- Carries two crash buffers on a robot's forearm. At either end of the elbow's travel one of them meets a lug on the next arm.
- Datum: the elbow axis and the forearm's mounting face; x runs radially through the middle of the block.
- Buffers: 40 wide, 32 high, held by a central M6 screw. Their feet are centred at x 175, y ±42, 17 mm above the face, and look along ±109° from x.
- The forearm is cast aluminium with M10 threads at x 162, y ±12, and 12 mm dowels at x 186, y ±10.
- Crash: 560 J, taken in 18 mm of crush.
- Room: the other arm passes 35 mm above the face; its hub fills the space within 145 mm of the axis.
- 400 needed yearly.

The mean crash force is 560 J / 0.018 m = 31 kN, so the block is solid C45, milled and zinc plated.

Its two buffer faces are 42 mm wide and look along ±109°. The line of force passes only 3 mm from the midpoint between the dowels, which therefore work almost in pure shear: 31 kN over two 12 mm pins is 137 MPa. The dowel holes are reamed right through.

The force acts 17 mm above the seat and tips the block with 530 Nm; two M10 screws hold it down. The block is 34 mm high and the arm passes 1 mm above it, so the screw heads are sunk in counterbores 11 mm deep.

Its inner edge is 150 mm from the axis, 5 mm clear of the hub. The M6 threads for the buffers are 11 mm deep.

The model, in OpenSCAD:

```openscad
// Stop block.

$fn = 96;
eps = 0.01;

M6_PITCH = 1;
M6_TAP_DRILL = 5;
M10_CLEAR = 11;
MILLED = 0.02;

DOWEL = 12;
BUFFER_WIDTH = 40;
BUFFER_SCREW = 6;
STOP_HEIGHT = 34;
BUFFER_RISE = 17;

corners = [[[198, -30], [198, 30]], [[150, 24], [150, -24]]];
screws = [[162, -12], [162, 12]];
dowels = [[186, -10], [186, 10]];
feet = [[175, -42, -109], [175, 42, 109]];  // x, y and the direction that the buffer faces

sink = [18, 11];  // diameter and depth of a counterbore
tap_depth = 11;

// One end of a buffer's face, on side s of its foot
function face_end(foot, s) =
    let (half = BUFFER_WIDTH / 2 + 1)
    [foot[0] + s * half * sin(foot[2]), foot[1] - s * half * cos(foot[2])];

module stop_outline() {
    polygon([
        for (i = [0, 1])
            each [face_end(feet[i], 1), face_end(feet[i], -1), each corners[i]]
    ]);
}

module through_hole(d) {
    translate([0, 0, -eps])
        cylinder(d = d, h = STOP_HEIGHT + 2 * eps);
}

module screw_hole() {
    through_hole(M10_CLEAR);
    translate([0, 0, STOP_HEIGHT - sink[1]])
        cylinder(d = sink[0], h = sink[1] + eps);
}

// A thread down from z = 0, with the drilled hole and the drill's point below it
module tapped_hole(d, drill, depth, pitch) {
    deep = depth + 2 * pitch;
    rotate_extrude()
        polygon([
            [0, eps],
            [d / 2, eps],
            [d / 2, -depth],
            [drill / 2, -depth],
            [drill / 2, -deep],
            [0, -deep - drill / 2 * tan(20)]
        ]);
}

difference() {
    linear_extrude(STOP_HEIGHT)
        stop_outline();

    // Screw holes, dowel holes and the two buffers' threads.
    for (p = screws)
        translate(p)
            screw_hole();

    for (p = dowels)
        translate(p)
            through_hole(DOWEL + MILLED);

    for (foot = feet)
        translate([foot[0], foot[1], BUFFER_RISE])
            rotate([0, 90, foot[2]])
                tapped_hole(BUFFER_SCREW, M6_TAP_DRILL, tap_depth, M6_PITCH);
}
```
